Please design the fixed plate that holds a valve lever at ten positions, 10° apart, and stops it 1.5° beyond the first and last. Origin: stem axis, on the valve's top face; mm.

- Valve top: 90 across, recess 55 x 4, four 10 mm holes on a 70 circle at 45°. M8 bolts come up from below.
- Stem: 17.95, with a circlip about 21 across whose top is at -4.5. The plate must keep that circlip from rising if the stem breaks.
- Lever: shut, it lies along +X; it opens anticlockwise, seen from above, to +Y. Its arm is 28 wide with its underside at 12.8. Its hub, 35 across, reaches down to -0.5.
- Latch: two teeth, 10° apart, from radius 31.5 to 44.5, about 2.6 wide inside and 4 outside. They drop to 8.5 and lift to 13.

The teeth push round with 1.34 kN. Outdoors; 6,000 a year.

Two teeth 10° apart need eleven notches for ten positions. Milling those on every plate would be slow, so at 6,000 a year I die cast it in A380 with the notches finished in the die. They are 3.5 mm deep with 5° flanks: enough draft for the die, yet friction above 0.09 stops the teeth climbing out.

The plate is 90 mm across and 12 mm high, hollow below, with walls of about 3 mm and full bosses for two tapped M8 holes. Four ribs, 54.8 mm across, centre it in the recess, while the loose 10 mm bolt holes let it turn slightly to match the shut valve.

A step 4 mm high stands on top. It is solid, so the casting is 7 mm thick there and may be porous inside. It overlaps the lever's arm by 3.2 mm, and its two ends are the stops. In the middle a 38 mm cup clears the lever's hub. The cup's floor reaches down to -3.7 with a 19 mm hole, smaller than the circlip, so the stem can't blow out.

The model, in FreeCAD:

```python
"""Index plate."""

import math
import FreeCAD as App
import Part
from FreeCAD import Vector

DRAFT = 1.5
FLANGE_D = 90
F07_CIRCLE = 70
F07_RECESS = 55
F07_DEPTH = 4
SHOULDER = -0.5
WALL = 3
BLEND = 1
PLATE_T, STEP_D, STEP_H = 12, 72, 4
GATE_FLAT = 0.5  # the gate is trimmed off the plate's back
CUP_D, CUP_FLOOR, PLATE_HOLE = 38, SHOULDER - 0.7, 19
SPIGOT_D, SPIGOT_H, SPIGOT_RIB = F07_RECESS - 0.2, F07_DEPTH - 0.3, 4  # four ribs centre the plate in the F07 recess
BOLT_D, BOLT_BOSS, BOLT_RELIEF = 8, 15, 12  # M8, tapped through
POSITIONS, TRAVEL = 10, 90
OVERTRAVEL = 1.5  # the stops lie this far past the end positions
PITCH = TRAVEL / (POSITIONS - 1)
NOTCH_FROM, NOTCH_ANGLE, NOTCH_FLOOR, NOTCH_DRAFT = 29.5, 6, 8.5, 5
HUB_TOP = 26
ROOT_W = 28
BOLT_PLACES = [
    Vector(F07_CIRCLE / 2 * math.cos(math.radians(a)), F07_CIRCLE / 2 * math.sin(math.radians(a)), 0)
    for a in (-45, 135)
]
ORIGIN, UP = Vector(0, 0, 0), Vector(0, 0, 1)


def tan(degrees):
    return math.tan(math.radians(degrees))


def flared(plan, z, height, angle):
    """A prism on a convex, anticlockwise plan, with sides that lean out on the way up."""
    low = [Vector(x, y, z) for x, y in plan]
    high = []
    for a, b, c in zip(low[-1:] + low[:-1], low, low[1:] + low[:1]):
        u, v = (b - a).normalize(), (c - b).normalize()
        high.append(b + (u - v) * (height * tan(angle) / u.cross(v).z) + Vector(0, 0, height))
    return Part.makeLoft([Part.makePolygon(p + p[:1]) for p in (low, high)], True, True)


def rectangle(x0, y0, x1, y1):
    return [(x0, y0), (x1, y0), (x1, y1), (x0, y1)]


def wedge(r0, r1, play=0.0):
    """The plan of a notch, made narrower by play on each side."""
    half = [(r, r * tan(NOTCH_ANGLE / 2) - play) for r in (r0, r1)]
    return [(x, -y) for x, y in half] + half[::-1]


def plate_spigot():
    """The cup's foot and its four ribs, which reach down into the top flange's recess."""
    x, y = SPIGOT_D / 2 + 1, SPIGOT_RIB / 2
    rib = flared(rectangle(-x, -y, x, y), -SPIGOT_H, SPIGOT_H + PLATE_T - 1, DRAFT)
    ribs = rib.rotated(ORIGIN, UP, 60).fuse(rib.rotated(ORIGIN, UP, 150))
    ribs = ribs.common(Part.makeCylinder(SPIGOT_D / 2, 2 * PLATE_T, Vector(0, 0, -PLATE_T)))
    foot = Part.makeCone(CUP_D / 2 + WALL - SPIGOT_H * tan(2 * DRAFT), CUP_D / 2 + WALL, SPIGOT_H, Vector(0, 0, -SPIGOT_H))
    return ribs.fuse(foot).removeSplitter()


def hollow_outline(z):
    """The outer outline of the hollow at height z, with the bosses for the bolts on the x axis."""
    inset = z * tan(2 * DRAFT)
    outer = FLANGE_D / 2 - WALL - 0.5
    corner = 2.5
    boss_x = F07_CIRCLE / 2
    r, w = outer - inset, BOLT_BOSS / 2 + inset
    cy = BOLT_BOSS / 2 + corner
    cx = math.sqrt((outer - corner) ** 2 - cy ** 2)
    k = r / (outer - corner)
    toward = (Vector(cx, cy, 0).normalize() - Vector(0, 1, 0)).normalize() * (corner - inset)
    mx, my = cx + toward.x, cy + toward.y
    edges = []
    for s in (1, -1):
        def p(x, y):
            return Vector(s * x, s * y, z)

        edges += [
            Part.Arc(p(boss_x, -w), p(boss_x - w, 0), p(boss_x, w)).toShape(),
            Part.makeLine(p(boss_x, w), p(cx, w)),
            Part.Arc(p(cx, w), p(mx, my), p(k * cx, k * cy)).toShape(),
            Part.Arc(p(k * cx, k * cy), p(0, r), p(-k * cx, k * cy)).toShape(),
            Part.Arc(p(-k * cx, k * cy), p(-mx, my), p(-cx, w)).toShape(),
            Part.makeLine(p(-cx, w), p(-boss_x, w)),
        ]
    return Part.Wire(edges)


def plate_hollow():
    """The room under the index plate."""
    height = PLATE_T - WALL
    hollow = Part.makeLoft([hollow_outline(0), hollow_outline(height)], True, True)
    hollow = hollow.rotated(ORIGIN, UP, -45)
    hollow = hollow.cut(Part.makeCone(CUP_D / 2 + WALL, CUP_D / 2 + WALL + height * tan(2 * DRAFT), height))
    hollow = hollow.makeFillet(BLEND, [e for e in hollow.Edges if e.CenterOfMass.z > height - 0.01])
    # thicker under the notches
    low = -ROOT_W / 3
    return hollow.cut(flared(rectangle(low, low, low + FLANGE_D, low + FLANGE_D), NOTCH_FLOOR - WALL, PLATE_T, 2 * DRAFT))


def lever_room():
    """The room for the lever beside the step; its inner corner gets rounder on the way up."""
    wires = []
    for h in (0, STEP_H):
        z, grow = PLATE_T + h, h * tan(DRAFT)
        low, r = -ROOT_W / 2 - grow, 0.01 + grow
        mid = low + r * (1 - math.sqrt(0.5))
        a, b = Vector(low, low + r, z), Vector(low + r, low, z)
        points = [b, Vector(STEP_D, low, z), Vector(STEP_D, STEP_D, z), Vector(low, STEP_D, z), a]
        edges = [Part.Arc(a, Vector(mid, mid, z), b).toShape()]
        edges += [Part.makeLine(p, q) for p, q in zip(points, points[1:])]
        wires.append(Part.Wire(edges))
    return Part.makeLoft(wires, True, True)


def plate_casting():
    plate = Part.makeCone(FLANGE_D / 2, FLANGE_D / 2 - PLATE_T * tan(DRAFT), PLATE_T)
    plate = plate.makeFillet(1, [e for e in plate.Edges if e.CenterOfMass.z > PLATE_T - 0.01])
    gate = rectangle(-FLANGE_D / 2, FLANGE_D / 2 - GATE_FLAT, FLANGE_D / 2, FLANGE_D / 2 + GATE_FLAT)
    plate = plate.cut(flared(gate, 0, PLATE_T, DRAFT))
    plate = plate.cut(plate_hollow())

    # the step's two ends stop the lever
    step = Part.makeCone(STEP_D / 2, STEP_D / 2 - STEP_H * tan(DRAFT), STEP_H, Vector(0, 0, PLATE_T))
    for angle in (-OVERTRAVEL, OVERTRAVEL):
        step = step.cut(lever_room().rotated(ORIGIN, UP, angle))
    for place in BOLT_PLACES:
        step = step.cut(Part.makeCone(BOLT_RELIEF / 2, BOLT_RELIEF / 2 + STEP_H * tan(2 * DRAFT), STEP_H, place + Vector(0, 0, PLATE_T)))
    plate = plate.fuse(step).fuse(plate_spigot()).removeSplitter()

    # the cup's floor keeps circlip and stem in
    cup = Part.makeCone(CUP_D / 2, CUP_D / 2 + HUB_TOP * tan(DRAFT), HUB_TOP, Vector(0, 0, CUP_FLOOR))
    cup = cup.makeFillet(BLEND, [e for e in cup.Edges if e.CenterOfMass.z < CUP_FLOOR + 0.01])
    plate = plate.cut(cup)
    plate = plate.cut(Part.makeCone(PLATE_HOLE / 2, PLATE_HOLE / 2 + SPIGOT_H * tan(2 * DRAFT), SPIGOT_H, Vector(0, 0, -SPIGOT_H)))

    depth = PLATE_T - NOTCH_FLOOR
    notch = flared(wedge(NOTCH_FROM, FLANGE_D / 2 + 1, depth * tan(NOTCH_DRAFT)), NOTCH_FLOOR, depth, NOTCH_DRAFT)
    for i in range(POSITIONS + 1):
        plate = plate.cut(notch.rotated(ORIGIN, UP, (i - 0.5) * PITCH))
    return plate


plate = plate_casting()
for place in BOLT_PLACES:
    plate = plate.cut(Part.makeCylinder(BOLT_D / 2, 2 * HUB_TOP, place - Vector(0, 0, HUB_TOP)))

result = plate.removeSplitter()
Part.show(result)
```
